- Insulates the coils from one end of a twelve-tooth stator stack. The rear one also carries terminal pins and a circuit board.
- Datum: the stack's end face and axis, a tooth at 0°.
- Stack: teeth 3.8 mm wide, bore 30 mm, slot floors 23.9 mm out; holes of 1.7 mm, 25.3 mm out, at 30°, 150° and 270°.
- Slot liners, 0.2 mm thick, stand 2.3 mm past the stack.
- Coils: 0.5 mm wire, pulled tight round each tooth.
- Pins: 0.8 mm, two a tooth, 24.8 mm out along it, 3.1 mm to its clockwise side and 4.0 mm to the other, seen from the tips; tips 8.3 mm up.
- Board: rests 6 mm up, 1.6 mm thick, with 1.7 mm notches over the stack's three holes.
- Surroundings: 52.5 mm across; the rotor, 29 mm, passes through.
- Up to 155 °C, plus soldering. 40,000 a year.

Soldering heat and a 155 °C winding rule out common nylons, so this is PPS with 40 % glass. One moulding serves both ends, which saves a second tool.

A ring 2.5 mm high and 52.4 mm across joins twelve arms that cover the teeth. Each arm is 3.7 mm wide, just inside the steel, so the liners lap over it without a gap. Its crown stands 2.8 mm up and keeps the wire off the stack's edge. Cheeks at both ends of the arm, 6 mm high, hold the turns in place; the inner ones also stop the liners, and the board rests on them.

The ring has blind holes for the pins, 1.7 mm deep. Three 1.4 mm pegs go 1.8 mm into the stack. Upward they reach 9.5 mm, past the pin tips at 8.3 mm, so the board is guided before it meets 24 pins.

The part in CadQuery (millimetres):

```python
"""End insulator. The liners lap its ring and crowns; its inner cheeks stop the liners; the rear one carries pins and board."""

import math
import cadquery as cq

DRAFT = 1  # outsides of castings and mouldings
TEETH = 12
STATOR_ID = 30
TOOTH_W = 3.8
FLANK_FROM = 16.1
SLOT_FLOOR = 23.9
LINER_T = 0.2
OVERHANG = 2.3
PEG_R = 25.3
PEG_D = 1.4
PEG_L = 1.8
GUIDE_L = 3.5
PEG_ANGLES = (30, 150, 270)
INSULATOR_OD, INSULATOR_H, INSULATOR_PLAY, LEDGE = 52.4, 6, 0.05, 2.5
CHEEK_W, CHEEK_TIP, CHEEK_BACK = 5.6, 0.8, 16.8
WIRE, ENAMEL, WIRE_PITCH, WIRE_BEND = 0.5, 0.03, 0.57, 0.8  # IEC 60317-13, grade 2, class 200
LAYERS = ((1, 11), (10, 0), (1, 10), (6, 0), (1, 2))  # first and last row, from the yoke; they leave a lane of 1.75 for the 1.3 needle
PIN_D = 0.8
PIN_AT = 24.8
PIN_FLOOR = 0.8
PIN_FIT = 0.01


def spun(point, degrees):
    """The point turned about z."""
    c, s = math.cos(math.radians(degrees)), math.sin(math.radians(degrees))
    return (point[0] * c - point[1] * s, point[0] * s + point[1] * c)


def both_sides(corners):
    """Corners above the x axis, from +x to -x, and their mirror images."""
    return corners + [(x, -y) for x, y in reversed(corners)]


HALF_PITCH = 180 / TEETH
SLOT_DEEPEST = SLOT_FLOOR / math.cos(math.radians(HALF_PITCH))


def coil_runs():
    """Where the wire runs through the slots, as (row, layer, side): up one side of the tooth and down the other, in the order of winding."""
    runs = [(0, 0, 1)]
    for layer, (first, last) in enumerate(LAYERS):
        step = 1 if last > first else -1
        for row in range(first, last + step, step):
            climbs = row == last and layer + 1 < len(LAYERS) and abs(LAYERS[layer + 1][0] - last) == 1
            runs += [(row, layer, -1), (row, layer + climbs, 1)]
    return runs[:-1]


def run_place(row, layer, side):
    bed = LINER_T + WIRE / 2 + 0.05
    return (SLOT_FLOOR - bed - row * WIRE_PITCH, side * (TOOTH_W / 2 + bed + layer * WIRE_PITCH))


WRAP_R = (PIN_D + WIRE) / 2 + ENAMEL
START_PIN, FINISH_PIN = [(PIN_AT, run_place(*coil_runs()[k])[1] + WRAP_R) for k in (0, -1)]
PIN_PLACES = [spun(pin, 2 * HALF_PITCH * k) for k in range(TEETH) for pin in (START_PIN, FINISH_PIN)]

half, floor, crown = TOOTH_W / 2 - INSULATOR_PLAY, SLOT_FLOOR + INSULATOR_PLAY, OVERHANG + WIRE_BEND - WIRE / 2 - 0.05
inner, over = STATOR_ID / 2, half + LINER_T + 2 * INSULATOR_PLAY
cheek_h = INSULATOR_H - LEDGE

# the inner cheek is a head and a neck; the head's flanks run on into the neck
head = (
    cq.Workplane(origin=(0, 0, LEDGE))
    .polyline(both_sides([
        (2 * FLANK_FROM - inner - CHEEK_TIP, 2 * over - CHEEK_W / 2),
        (inner + CHEEK_TIP, CHEEK_W / 2),
        (inner, CHEEK_W / 2),
    ]))
    .close()
    .extrude(cheek_h, taper=DRAFT)
)
neck = (
    cq.Workplane(origin=(0, 0, LEDGE))
    .polyline(both_sides([(CHEEK_BACK, over), (inner + CHEEK_TIP / 2, over)]))
    .close()
    .extrude(cheek_h, taper=DRAFT)
)
outer_end = INSULATOR_OD / 2 - 0.1
outer_cheek = (
    cq.Workplane(origin=((floor + outer_end) / 2, 0, LEDGE))
    .placeSketch(cq.Sketch().rect(outer_end - floor, 2 * half).vertices().fillet(0.4))
    .extrude(cheek_h, taper=DRAFT)
)
tooth = (
    cq.Workplane()
    .box(floor + 0.5 - inner, 2 * half, crown, centered=(False, True, False))
    .edges("|X and >Z")
    .fillet(crown - LEDGE)
    .translate((inner, 0, 0))
    .union(head.union(neck))
    .union(outer_cheek)
)

opening = (
    cq.Workplane()
    .polyline([spun((floor * SLOT_DEEPEST / SLOT_FLOOR, 0), HALF_PITCH * (2 * k + 1)) for k in range(TEETH)])
    .close()
    .extrude(LEDGE)
    .edges("|Z")
    .fillet(0.5)
)
insulator = cq.Workplane().circle(INSULATOR_OD / 2).extrude(LEDGE).cut(opening)
for k in range(TEETH):
    insulator = insulator.union(tooth.rotate((0, 0, 0), (0, 0, 1), 2 * HALF_PITCH * k))

# into the stack on one side; on the other they guide the board before it meets the pins
pegs = (
    cq.Workplane(origin=(0, 0, -PEG_L))
    .pushPoints([spun((PEG_R, 0), a) for a in PEG_ANGLES])
    .circle(PEG_D / 2)
    .extrude(PEG_L + INSULATOR_H + GUIDE_L)
)
pin_holes = (
    cq.Workplane(origin=(0, 0, PIN_FLOOR))
    .pushPoints([(-x, y) for x, y in PIN_PLACES])
    .circle((PIN_D - PIN_FIT) / 2)
    .extrude(LEDGE)
)

result = insulator.union(pegs).cut(pin_holes)
```
